The camera of a crop robot looks down from the top of a mast, 2 m above the field, and needs a housing against rain and sun. 30 a year.

From the centre of the mast's upper end:

- The mast is a tube of 35 mm outside and 31 mm inside diameter. It has a pilot hole for one 3.5 mm tapping screw, 58 mm down on its rear side.
- The camera is 34 mm in diameter and 62 mm long, in a sleeve of 39 mm. Its lens is 70 mm ahead and 31 mm down, and the body leans back by 20° as it rises.
- A separate carrier holds the camera and closes the housing from below, 38 mm down. Two 3.5 mm tapping screws fix it from underneath, 58 mm ahead and 29 mm either side.
- A 5 mm cable runs from the camera's rear into the mast.
- A 100 N pull forwards on the housing must not shift it.

The housing combines a streamlined shell, a socket for the mast and screw bosses. For 30 a year I print it as one piece in PA12, with no tool and no seam to leak, and paint it against sunlight.

The shell is a stack of ellipses, at most 124 mm long and 78 mm wide, with walls of 2.5 mm. It is set forward of the mast to cover the leaning camera, and closes at the top, so rain can only run off.

The socket is 35.3 mm in bore and takes 70 mm of mast, which ends against a shoulder. A 100 N pull about 40 mm above the mast's end makes only 4 N m there, spread over that length. A thicker collar at its mouth takes the screw that stops it from turning or lifting. Two bosses, 14 mm high, receive the carrier's screws. Above the mast's end, an 18 mm hole leads the cable from the shell into the tube.

The part in FreeCAD (millimetres):

```python
"""Camera hood. Its origin is on the mast's axis, 880 below the mast's upper end; +Z runs up the mast, and -Y points ahead."""

import math

import FreeCAD as App
import Part
from FreeCAD import Vector

Y = Vector(0, 1, 0)
Z = Vector(0, 0, 1)
SIDES = (-1, 1)
MAST_D = 35
MAST_L = 880
HEAD_ROWS = [(842, 58, 35, 56), (870, 57, 39, 61), (905, 54, 39, 62), (940, 47, 35, 56), (968, 39, 27, 44), (986, 32, 16, 27), (993, 29, 7, 11)]  # height, lead, half width, half length
HEAD_WALL, NECK_D, NECK_LOW, NECK_TOP, NECK_SCREW = 2.5, 43, 810, 925, 822
HEAD_SCREW_X, HEAD_CABLE_Z, NECK_COLLAR, NECK_BOSS = 29, 891, (46, 22), (11, 27)


def drill(d, depth, z, *places):
    """Holes into the faces that the places look out of."""
    return [Part.makeCylinder(d / 2, depth, place, -z) for place in places]


def head_body(rows):
    wires = []
    for z, lead, wide, long in rows:
        ellipse = Part.Ellipse(Vector(0, -lead - long, z), Vector(wide, -lead, z), Vector(0, -lead, z))
        wires.append(Part.Wire(ellipse.toShape()))
    return Part.makeLoft(wires, True, False, False, 8)


def neck_body():
    r, top = NECK_D / 2, NECK_TOP + 15
    radius = r - 1
    low, high = Vector(r, 0, top - radius), Vector(r - radius, 0, top)
    middle = Vector(r - radius + radius * math.sqrt(0.5), 0, top - radius + radius * math.sqrt(0.5))
    sides = Part.makePolygon([high, Vector(0, 0, top), Vector(0, 0, NECK_LOW), Vector(r, 0, NECK_LOW), low])
    profile = Part.Wire(sides.Edges + [Part.Arc(low, middle, high).toShape()])
    return Part.Face(profile).revolve(Vector(0, 0, 0), Z, 360)


HEAD_LOW, HEAD_LEAD = HEAD_ROWS[0][:2]

room = [(z - (1 if k == 0 else HEAD_WALL * (k > 3)), lead, wide - HEAD_WALL, long - HEAD_WALL) for k, (z, lead, wide, long) in enumerate(HEAD_ROWS[:-1])]
hood = head_body(HEAD_ROWS).cut(head_body(room))

solids = [neck_body()]
solids.append(Part.makeCylinder(NECK_COLLAR[0] / 2, NECK_COLLAR[1], Vector(0, 0, NECK_LOW)))
for z in (NECK_SCREW, NECK_TOP - 3):
    solids.append(Part.makeCylinder(NECK_BOSS[0] / 2, NECK_BOSS[1], Vector(0, 0, z), Y))
head_screws = [Vector(s * HEAD_SCREW_X, -HEAD_LEAD, HEAD_LOW) for s in SIDES]
for place in head_screws:
    solids.append(Part.makeCylinder(5.5, 14, place))
hood = hood.multiFuse(solids).removeSplitter()

mouth = Vector(0, 0, NECK_LOW)
neck_screw = Vector(0, NECK_BOSS[1], NECK_SCREW)
holes = drill(MAST_D + 0.3, MAST_L - NECK_LOW, -Z, mouth)
holes += drill(MAST_D - 5, NECK_TOP - NECK_LOW, -Z, mouth)
holes += drill(18, 14, -Y, Vector(0, -NECK_D / 2 - 1, HEAD_CABLE_Z))  # camera cable
holes += drill(4, NECK_BOSS[1], Y, neck_screw)
holes += drill(7.5, NECK_BOSS[1] - NECK_COLLAR[0] / 2, Y, neck_screw)
holes += drill(2.8, 12, -Z, *head_screws)
for hole in holes:
    hood = hood.cut(hole)

result = hood.removeSplitter()
Part.show(result)
```
